Datum: elbow axis along y; x runs to the wrist, z up.

- Carries a robot's wrist and 1000 kg at x = 1405, z = -225. Peak elbow torque 45 kN m; stiffness matters.
- Elbow reducer on y = -70: flange 550, spigot 476, 32 M16 on 512.
- Motor plate on y = 95: diameter 524, 12 M10 and two 10 mm dowels on 494. Gears turn between the two, in a housing of their own, 392 mm along x and 308 mm high. Screws also go into the reducer's back from there, the lowest through 26 mm holes at z = -158.
- Roll reducer on x = 1031, z = -225: flange 336, spigot 280, 24 M12 on 310.
- Wrist motor plate on x = -338, with eight M8 and two 10 mm dowels. The greased gears behind it reach x = -266, and one hub, 64 mm across, reaches the bearing.
- Three concentric shafts, 55 mm outside, run along z = -225 in a 90 x 18 mm bearing at x = -252 to -234, with a seal ahead of it.
- A cable bundle enters at x = 452, y = -178 and leaves toward +y. It comes through a box that stands there at z = -240 on four M6.
- A stop block, 72 x 168 mm, stands on y = -70 at x = 330, z = 18, with two M16.
- 150 a year, for a dusty factory.

Six machined seats, three separate rooms and a long stiff tube in one piece call for a casting. I take ductile iron, sand-cast on its side round three cores: the dry hollow, the elbow's gear room and the wrist's gear room.

Toward the wrist the forearm is a nearly round tube, 340 mm outside with a 27 mm wall. Its second moment is about 3.3 × 10⁸ mm⁴, so 1000 kg bends the last 1.1 m by only 0.08 mm. At peak torque the plain tube sees about 13 MPa at x = 600. Stiffness, not strength, sets the wall.

The elbow's gear room has its floor at z = -173, just below the reducer's lowest screws. The shafts pass under it in a tunnel whose roof is at z = -191, which leaves 18 mm of iron. A boss round the roll bearing also takes the seal that keeps grease out of the dry hollow.

The recesses round the elbow's motor plate and round its reducer both pass close to the wrist's gear room, at the room's upper front edge (x = -260, with z = -98 beside the plate and z = -128 beside the reducer). A sharp edge would leave only 6 mm of iron there, and a core that shifts by 3 mm would halve that. So the front edge of this core is broken by 20 mm all round, which leaves at least 13 mm of iron and still clears the gears.

Cast faces have draft. Three of them lie across x, along the mould's draw: the front of the wrist's gearbox at x = -243 and the two end seats. Square to x they would drag on the sand as the pattern is drawn, so they too lean by 2° from the parting at y = 0. That adds up to 8 mm of iron at the front and up to 8 mm of stock at the ends.

The seats have 4 mm of stock, and the two ends up to 12 mm. They are milled from four sides. The four dowel holes are reamed on the mill too, in one clamping with the bores, because they set the gears' centre distance: 0.2 mm of error there takes up 0.15 mm of backlash. The other holes are drilled on the radial drill.

The eyebolt's thread on top of the tube, at x = 961, has a spot face 35 mm across and 2 mm deep. The round cast skin falls by 1.5 mm within that width, so without the spot face an eyebolt's collar would not bear all round.

CAD program (CadQuery, mm):

```python
"""Forearm."""

import cadquery as cq
from math import acos, ceil, copysign, cos, hypot, pi, radians, sin, tan

WAYS = {"+X": (1, 0, 0), "-X": (-1, 0, 0), "+Y": (0, 1, 0), "-Y": (0, -1, 0), "+Z": (0, 0, 1), "-Z": (0, 0, -1)}
XY = cq.Plane.XY()


def facing(way, x=0, y=0, z=0):
    across = cq.Vector(0, 1, 0) if way[1] == "X" else cq.Vector(1, 0, 0)
    return cq.Plane(cq.Vector(x, y, z), across, cq.Vector(*WAYS[way]))


def offset(plane, by):
    return cq.Plane(plane.origin + plane.zDir * by, plane.xDir, plane.zDir)


def behind(plane, by=0):
    """The plane that looks the other way, so far behind this one."""
    return cq.Plane(plane.origin - plane.zDir * by, plane.xDir, plane.zDir * -1)


def polar(r, angle):
    return r * cos(radians(angle)), r * sin(radians(angle))


def ring(d, count, first=0):
    return [polar(d / 2, first + 360 * k / count) for k in range(count)]


def grid(xs, ys):
    return [(x, y) for x in xs for y in ys]


ELBOW_OFFSET = 225
FOREARM_LENGTH = 1405
STOCK = 4  # on cast faces that are machined
DRAFT = 2
END_HALF, END_LEAN = 225, 8  # cast faces across x stand out by so much at the parting, and lean back over this half width: 2 degrees
LEAD_IN = 0.8
FACE_CORNER = 10  # left by the mill on a pad
PITCH = {6: 1, 8: 1.25, 10: 1.5, 12: 1.75, 16: 2}
TAP_DRILL = {6: 5, 8: 6.8, 10: 8.5, 12: 10.2, 16: 14}
CORD, GLAND_WIDTH, GLAND_DEPTH = 3, 4, 2.3  # O-rings
J3_PLATE_RING = 465
ROLL_BEARING_D, ROLL_BEARING_WIDTH = 90, 18  # 6011
ROLL_SEAL_D, ROLL_SEAL_WIDTH = 72, 8
ROLL_CLIP_GROOVE, ROLL_CLIP_SLOT = 93.5, 3.15  # DIN 472
J3_D, J3_FLANGE, J3_SPIGOT_D, J3_SPIGOT = 550, 66, 476, 12
J4_FLANGE, J4_SPIGOT_D, J4_SPIGOT = 35, 280, 35

# Bolts: points, size, grip, length
J3_CASE = (ring(512, 32), 16, J3_FLANGE, 90)
J4_CASE = (ring(310, 24, 7.5), 12, J4_FLANGE, 55)
ARM_BUNDLE = 40
MOTOR_PLATE_THICK = 25
DOWEL_D = 10
DOWEL_LENGTH = 24
HOUSING_Y = (-70, 95)
J3_SEAT, J3_PLATE = facing("-Y", y=HOUSING_Y[0]), facing("+Y", y=HOUSING_Y[1])
J4_BACK = 374  # from the wrist centre to the forearm's tip
TIP = FOREARM_LENGTH - J4_BACK
J4_SEAT = facing("+X", x=TIP, z=-ELBOW_OFFSET)
HOUSING = [(-294, -250), (-294, 294, 292), (115, 294, 290), (292, 128, 60), (305, 104, 20), (362, 108, 30), (600, -82), (600, -250)]
TUBE_ROWS = [(-250, -426, -200, 110, 76, 3), (-40, -452, -170, 140, 78, 3), (90, -445, -130, 155, 80, 2.8), (260, -398, -70, 170, 130, 2.3),
             (450, -392, -52, 172, 168, 2), (750, -395, -55, 170, 170, 2), (TIP + STOCK + END_LEAN + 2, -394, -56, 169, 169, 2)]  # the end is then cut to its draft
TUBE_WALL = 27
UNDER_PADS = (555, 705, 950)
GEARBOX = [(-181, -428, 20), (0, -435), (181, -428, 20), (223, -250, 60), (220, -67, 20), (0, -60), (-110, -130, 80), (-181, -250, 60)]
GEAR_ROOM = [(-157, -404, 30), (157, -404, 30), (198, -250, 40), (196, -98, 25), (0, -97, 200), (-92, -141, 80), (-157, -256, 40)]
GEARBOX_X, GEAR_ROOM_X = (-338, -243), -260
GEAR_ROOM_EDGE = 20  # broken off the core's front edge, which passes close to the elbow's recesses
J3_PLATE_D = 524
J3_ROOM_R = 228
J3_ROOM_FLOOR = -173
J3_PLATE_BOLTS = (ring(494, 12, 15), 10, MOTOR_PLATE_THICK, 40)
J3_DOWELS = ring(494, 2)
WRIST_PLATE = facing("-X", x=GEARBOX_X[0], z=-ELBOW_OFFSET)
WRIST_PLATE_BOLTS = ([(-89, 193), (89, 193), (-169, 113), (189, 113), (209, -66), (128, -146), (-10, -140), (-122, -55)], 8, 14, 25)
WRIST_DOWELS = [(-60, -114), (-150, -4)]
ROLL_BEARING_SEAT, SHAFT_WAY = facing("-X", x=GEAR_ROOM_X, z=-ELBOW_OFFSET), 60
ROLL_BEARING_X = (GEAR_ROOM_X + 8, GEAR_ROOM_X + 8 + ROLL_BEARING_WIDTH)
STOP_BLOCK_SIZE, STOP_BLOCK_SEAT = (72, 168, 64), facing("-Y", 330, HOUSING_Y[0], 18)  # for the optional dog that narrows the elbow's range
STOP_BLOCK_BOLTS = (grid((-8,), (-56, 56)), 16, STOP_BLOCK_SIZE[2], 90)
ELBOW_BOX_SEAT, ELBOW_PAD = facing("-Y", 452, -178, -240), (172, 156)
ELBOW_FLANGE = 10
ELBOW_BOX_BOLTS = (grid((-55, 55), (-67, 67)), 6, ELBOW_FLANGE + 1.5, 20)
BRIDGE_CLAMP = facing("+Z", 455, 6, -168)  # holds the harness off the shafts
BRIDGE_CLAMP_BOLTS = (grid((-ARM_BUNDLE / 2 - 11, ARM_BUNDLE / 2 + 11), (0,)), 8, ARM_BUNDLE + 16, 5 * ceil((ARM_BUNDLE + 28) / 5))


def rounded(corners):
    """Corners (x, y) or (x, y, radius) as (entry, middle, exit)."""
    out = []
    for before, corner, after in zip([corners[-1], *corners], corners, [*corners[1:], corners[0]]):
        here, r = cq.Vector(*corner[:2]), corner[2] if len(corner) > 2 else 0
        a, b = (cq.Vector(*before[:2]) - here).normalized(), (cq.Vector(*after[:2]) - here).normalized()
        half = acos(max(-1, a.dot(b))) / 2
        middle = here + (a + b).normalized() * (r / sin(half) - r) if r else here
        out.append((here + a * (r / tan(half)), middle, here + b * (r / tan(half))))
    return out


def outline(corners, plane=XY):
    path = rounded(corners)
    wire = cq.Workplane(plane).moveTo(path[0][0].x, path[0][0].y)
    for (start, middle, end), following in zip(path, [*path[1:], path[0]]):
        if (end - start).Length > 1e-6:
            wire = wire.threePointArc(middle, end)
        if (following[0] - end).Length > 1e-6:
            wire = wire.lineTo(following[0].x, following[0].y)
    return wire.close()


def oblong(width, height, r=0, x=0, y=0):
    return [(x + a * width / 2, y + b * height / 2, r) for a, b in ((-1, -1), (1, -1), (1, 1), (-1, 1))]


def inset(corners, by):
    """The outline moved inward all round."""
    turn = copysign(1, sum(a[0] * b[1] - a[1] * b[0] for a, b in zip(corners, [*corners[1:], corners[0]])))
    out = []
    for before, corner, after in zip([corners[-1], *corners], corners, [*corners[1:], corners[0]]):
        here, r = cq.Vector(*corner[:2]), corner[2] if len(corner) > 2 else 0
        a, b = (here - cq.Vector(*before[:2])).normalized(), (cq.Vector(*after[:2]) - here).normalized()
        moved = here + cq.Vector(-a.y - b.y, a.x + b.x) * (turn * by / (1 + a.dot(b)))
        out.append((moved.x, moved.y, r and max(r - copysign(1, turn * a.cross(b).z) * by, 1)))
    return out


def prism(corners, plane, height):
    return outline(corners, plane).extrude(height)


def stack(layers, plane=XY):
    """A solid that runs straight from each (corners, height) to the next."""
    wires = [outline(corners, offset(plane, height)).val() for corners, height in layers]
    return cq.Workplane(obj=cq.Solid.makeLoft(wires, True))


def drafted(corners, plane, up, down=0, edge=0, draft=DRAFT):
    """A cast slab, widest on the plane, or narrowest there if the draft is negative; edge breaks its outer edges."""
    def side(height, way):
        lean = height * tan(radians(draft))
        steps = [(lean, height - edge), (lean + 0.3 * edge, height - 0.3 * edge), (lean + edge, height)] if edge else [(lean, height)]
        return [(inset(corners, by), way * z) for by, z in steps] if height else []
    return stack([*side(down, -1)[::-1], (corners, 0), *side(up, 1)], plane)


def turned(profile, plane=XY):
    """Corners (radius, height) revolved about the plane's normal."""
    return outline(profile, cq.Plane(plane.origin, plane.xDir, plane.yDir * -1)).revolve(360, (0, 0, 0), (0, 1, 0))


def barrel(d, low, high, plane=XY):
    return cq.Workplane(offset(plane, low)).circle(d / 2).extrude(high - low)


def running(steps):
    """The running total, from 0."""
    out = [0]
    for step in steps:
        out.append(out[-1] + step)
    return out


def reached(marks, s):
    """Index of the last mark that s has reached."""
    return sum(mark <= s for mark in marks) - 1


def section(x, y0, y1, below, above, power):
    """A superellipse across x whose halves lean in from the parting z = 0 by the draft."""
    y, half, edges = (y0 + y1) / 2, (y1 - y0) / 2, []
    for high in (above, -below):
        lean = tan(radians(DRAFT)) * abs(high)
        turns = [k * pi / 200 for k in range(201)]
        rise = [sin(t) ** (2 / power) if 0 < k < 200 else 0 for k, t in enumerate(turns)]
        fine = [(y + (half - lean * r * (1 - r / 2)) * copysign(abs(cos(t)) ** (2 / power), cos(t)), high * r) for t, r in zip(turns, rise)]
        run = running(hypot(b[0] - a[0], b[1] - a[1]) for a, b in zip(fine, fine[1:]))
        spots = [(reached(run, run[-1] * k / 12), run[-1] * k / 12) for k in range(1, 12)]
        points = [fine[0], *([u + (v - u) * (s - run[i]) / (run[i + 1] - run[i]) for u, v in zip(fine[i], fine[i + 1])] for i, s in spots), fine[-1]]
        ways = [cq.Vector(0, -lean, way * high).normalized() * (run[-1] / 12) for way in (1, -1)]
        edges.append(cq.Edge.makeSpline([cq.Vector(x, *p) for p in points], tangents=ways, parameters=list(range(13)), scale=False))
    return cq.Wire.assembleEdges(edges)


def sculpted(rows, plane, wall=0, count=16):
    """A smooth body along the plane's x through rows (x, y0, y1, below, above, fullness); with a wall, the room in it."""
    rows = [(x, y0 + wall, y1 - wall, below - wall, above - wall, n) for x, y0, y1, below, above, n in rows]
    steps = [hypot(b[0] - a[0], max(abs(v - u) for u, v in zip(a[1:5], b[1:5]))) for a, b in zip(rows, rows[1:])]
    rates = [[(v - u) / h for u, v in zip(a, b)] for a, b, h in zip(rows, rows[1:], steps)]
    slopes = [rates[0], *([2 * p * q / (p + q) if p * q > 0 else 0 for p, q in zip(a, b)] for a, b in zip(rates, rates[1:])), rates[-1]]
    marks, wires = running(steps), []
    for s in (marks[-1] * i / (count - 1) for i in range(count)):
        k = min(reached(marks, s), len(steps) - 1)
        t, h = (s - marks[k]) / steps[k], steps[k]
        row = [(1 + 2 * t) * (1 - t) ** 2 * a + t * (1 - t) ** 2 * h * p + t * t * (3 - 2 * t) * b + t * t * (t - 1) * h * q for a, b, p, q in zip(rows[k], rows[k + 1], slopes[k], slopes[k + 1])]
        wires.append(section(*row).moved(plane.location))
    return cq.Workplane(obj=cq.Solid.makeLoft(wires))


def seat(plane, d, depth):
    """A bore with a lead-in."""
    r = d / 2
    return turned([(0, 0), (r + LEAD_IN, 0), (r, -LEAD_IN), (r, -depth), (0, -depth)], plane)


def holes(plane, points, d, depth, pilot_d, pilot_depth):
    """Holes that go on as the pointed pilot hole of the drill."""
    tip = pilot_depth + pilot_d / 2 * tan(radians(20))
    hole = turned([(0, 0), (d / 2, 0), (d / 2, -depth), (pilot_d / 2, -depth), (pilot_d / 2, -pilot_depth), (0, -tip)]).val()
    return cq.Workplane(plane).pushPoints(points).eachpoint(lambda loc: hole.moved(loc), True)


def threads(plane, points, size, depth):
    return holes(plane, points, size, depth, TAP_DRILL[size], depth + ceil(2 * PITCH[size]))


def tapped(plane, points, size, grip, length):
    return threads(plane, points, size, ceil(length - grip + 2 * PITCH[size]))


def doweled(plane, points, depth=DOWEL_LENGTH / 2 + 1, d=DOWEL_D):
    return holes(plane, points, d, depth, d - 0.2, depth + 0.5)


SIDE = facing("-Y")
WINDOW = cq.Plane(cq.Vector(462, 6, 28), cq.Vector(238, 0, -190), cq.Vector(190, 0, 238))  # in the slope of the gusset
CABLE_EXIT = facing("+Y", 400, 0, -160)


def beyond_end(x, way):
    """What the draft takes off a cast face across x, which stands out most at the parting y = 0."""
    far = x + way * 30
    return prism([(x, -END_HALF), (x + way * END_LEAN, 0), (x, END_HALF), (far, END_HALF), (far, -END_HALF)], facing("+Z", z=-460), 440)


def forearm_form():
    near, far = -HOUSING_Y[0], HOUSING_Y[1]
    back, front = GEARBOX_X[0] - STOCK, GEARBOX_X[1]
    form = (
        prism(GEARBOX, facing("+X", x=back - END_LEAN - 2), front - back + 2 * END_LEAN + 4)
        .cut(beyond_end(back, -1))
        .cut(beyond_end(front, 1))
        .union(sculpted(TUBE_ROWS, SIDE))
        .cut(beyond_end(TIP + STOCK, 1))
        .cut(turned([(0, -8), (284, -8), (288, 130), (0, 130)], J3_SEAT))  # room for the reducer
        .cut(turned([(0, -8), (270, -8), (274, 140), (0, 140)], J3_PLATE))  # and for the motor plate
        .union(drafted(HOUSING, SIDE, near - 5, far - 5, 8))
        .union(turned([(0, -20), (J3_D / 2 + 3, -20), (J3_D / 2 + 2, STOCK), (0, STOCK)], J3_SEAT))
        .union(turned([(0, -far), (J3_PLATE_D / 2 + 6, -far), (J3_PLATE_D / 2 + 2, STOCK), (0, STOCK)], J3_PLATE))
        .union(drafted(oblong(STOP_BLOCK_SIZE[0], STOP_BLOCK_SIZE[1], 8), behind(STOP_BLOCK_SEAT, -STOCK), 40, draft=-DRAFT))
        .union(drafted(oblong(*ELBOW_PAD, 12), behind(ELBOW_BOX_SEAT, -STOCK), 50, draft=-8))
        .union(drafted(oblong(44, 40, 8, 20, 292), SIDE, near, far - 10))  # equipment pads
    )
    for x in UNDER_PADS:
        form = form.union(drafted([(x - 34, -380), (x - 16, -410, 8), (x + 16, -410, 8), (x + 34, -380)], SIDE, 45, 45, 4))
    return form


def forearm_rooms():
    """The dry hollow with the shafts' tunnel, the elbow's gear room and the wrist's gear room."""
    bridge = BRIDGE_CLAMP.origin
    hollow = (
        sculpted([(-219, -428, -197, 112, 76, 3), *TUBE_ROWS[1:6], (TIP - 50, *TUBE_ROWS[6][1:])], SIDE, TUBE_WALL)
        .union(prism([(230, 86), (352, 86, 10), (560, -82), (560, -150), (230, -150)], offset(SIDE, 26), -90))
        .cut(turned([(0, -200), (294, -200), (294, 34), (308, 44), (308, 200), (0, 200)], SIDE))
        .union(barrel(J4_SPIGOT_D - 2 * STOCK, -60, 20, J4_SEAT))
        .union(prism([(-31, -191, 14), (56, -191, 14), (56, -330), (-31, -330)], facing("+X", x=-222), 570))
        .cut(barrel(104, -50, 0, ROLL_BEARING_SEAT))  # the boss of the roll shaft's seal
        .union(prism(oblong(160, 84, 10), offset(WINDOW, 10), -190))
        .union(prism(oblong(124, 98, 20), offset(ELBOW_BOX_SEAT, 10), -100))
        .union(prism(oblong(130, 90, 40), offset(CABLE_EXIT, 70), 110))
        .cut(prism([(200, -190), (575, -190, 30), (575, -60), (555, -60), (555, bridge.z, 12), (200, bridge.z)], facing("-Y", y=bridge.y + 20), 40))
    )
    elbow = (
        turned([(0, -110), (J3_ROOM_R, -110), (J3_ROOM_R, -68), (266, -64, 12), (266, 26, 12), (J3_ROOM_R, 30), (J3_ROOM_R, 90), (0, 90)], SIDE)
        .cut(prism(oblong(100, 160, x=GEAR_ROOM_X - 26, y=-140), offset(SIDE, 100), -220))
        .cut(cq.Workplane("XY", origin=(0, 0, J3_ROOM_FLOOR)).rect(600, 600).extrude(-200))
    )
    wrist = drafted(GEAR_ROOM, facing("+X", x=GEAR_ROOM_X - 100), 100, edge=GEAR_ROOM_EDGE, draft=0)
    return cq.Workplane("XY").add(hollow).add(elbow).add(wrist).add(barrel(SHAFT_WAY - 2 * STOCK, -60, 10, ROLL_BEARING_SEAT))


EYEBOLT_SEAT = facing("+Z", TIP - 70, 0, -58)  # 2 mm under the top of the round skin
ROLL_SEAL_SEAT, ROLL_SEAL_DEPTH = facing("-X", ROLL_BEARING_X[1], 0, -ELBOW_OFFSET), ROLL_SEAL_WIDTH + 4
CLIP_SEAT = facing("-X", ROLL_BEARING_X[0] - ROLL_CLIP_SLOT, 0, -ELBOW_OFFSET)
FACING, END_FACING = STOCK + 0.5, STOCK + END_LEAN + 0.5

forearm = forearm_form().cut(forearm_rooms())

# Milled faces
forearm = (
    forearm
    .cut(barrel(J3_D + 8, 0, FACING, J3_SEAT))
    .cut(prism(oblong(76, 172, FACE_CORNER), STOP_BLOCK_SEAT, FACING))
    .cut(prism(oblong(180, 164, FACE_CORNER), ELBOW_BOX_SEAT, FACING))
    .cut(barrel(J3_PLATE_D + 8, 0, FACING, J3_PLATE))
    .cut(barrel(346, 0, END_FACING, J4_SEAT))
    .cut(prism(oblong(420, 390, FACE_CORNER, 21, 22), WRIST_PLATE, END_FACING))
)

# Bores, with a gland for an O-ring at the mouth of each pilot
forearm = (
    forearm
    .cut(barrel(J3_SPIGOT_D + 2 * GLAND_WIDTH, -GLAND_DEPTH, 0, J3_SEAT))
    .cut(barrel(J4_SPIGOT_D + 2 * GLAND_WIDTH, -GLAND_DEPTH, 0, J4_SEAT))
    .cut(barrel(SHAFT_WAY, -14, 0, offset(ROLL_SEAL_SEAT, -ROLL_SEAL_DEPTH)))
    .cut(seat(offset(J3_SEAT, -GLAND_DEPTH), J3_SPIGOT_D, J3_SPIGOT + 1 - GLAND_DEPTH))
    .cut(seat(offset(J4_SEAT, -GLAND_DEPTH), J4_SPIGOT_D, J4_SPIGOT + 2 - GLAND_DEPTH))
    .cut(seat(ROLL_BEARING_SEAT, ROLL_BEARING_D, ROLL_BEARING_X[1] - GEAR_ROOM_X))
    .cut(seat(ROLL_SEAL_SEAT, ROLL_SEAL_D, ROLL_SEAL_DEPTH))
    .cut(barrel(35, 0, 4, EYEBOLT_SEAT))
)

# Grooves for the circlip and the motor plate's O-ring
forearm = (
    forearm
    .cut(barrel(ROLL_CLIP_GROOVE, -ROLL_CLIP_SLOT, 0, CLIP_SEAT))
    .cut(turned(oblong(GLAND_WIDTH, GLAND_DEPTH, x=(J3_PLATE_RING + CORD) / 2, y=-GLAND_DEPTH / 2), J3_PLATE))
)

# Threads and dowel holes
forearm = (
    forearm
    .cut(tapped(J3_SEAT, *J3_CASE))
    .cut(tapped(STOP_BLOCK_SEAT, *STOP_BLOCK_BOLTS))
    .cut(tapped(ELBOW_BOX_SEAT, *ELBOW_BOX_BOLTS))
    .cut(threads(facing("-Y", 20, HOUSING_Y[0], 298), grid((-10, 10), (0,)), 8, 16))  # equipment
    .cut(tapped(J3_PLATE, *J3_PLATE_BOLTS))
    .cut(doweled(J3_PLATE, J3_DOWELS))
    .cut(tapped(J4_SEAT, *J4_CASE))
    .cut(tapped(WRIST_PLATE, *WRIST_PLATE_BOLTS))
    .cut(doweled(WRIST_PLATE, WRIST_DOWELS))
    .cut(threads(EYEBOLT_SEAT, [(0, 0)], 12, TUBE_WALL + 6))
    .cut(tapped(BRIDGE_CLAMP, *BRIDGE_CLAMP_BOLTS))
)

result = forearm
```
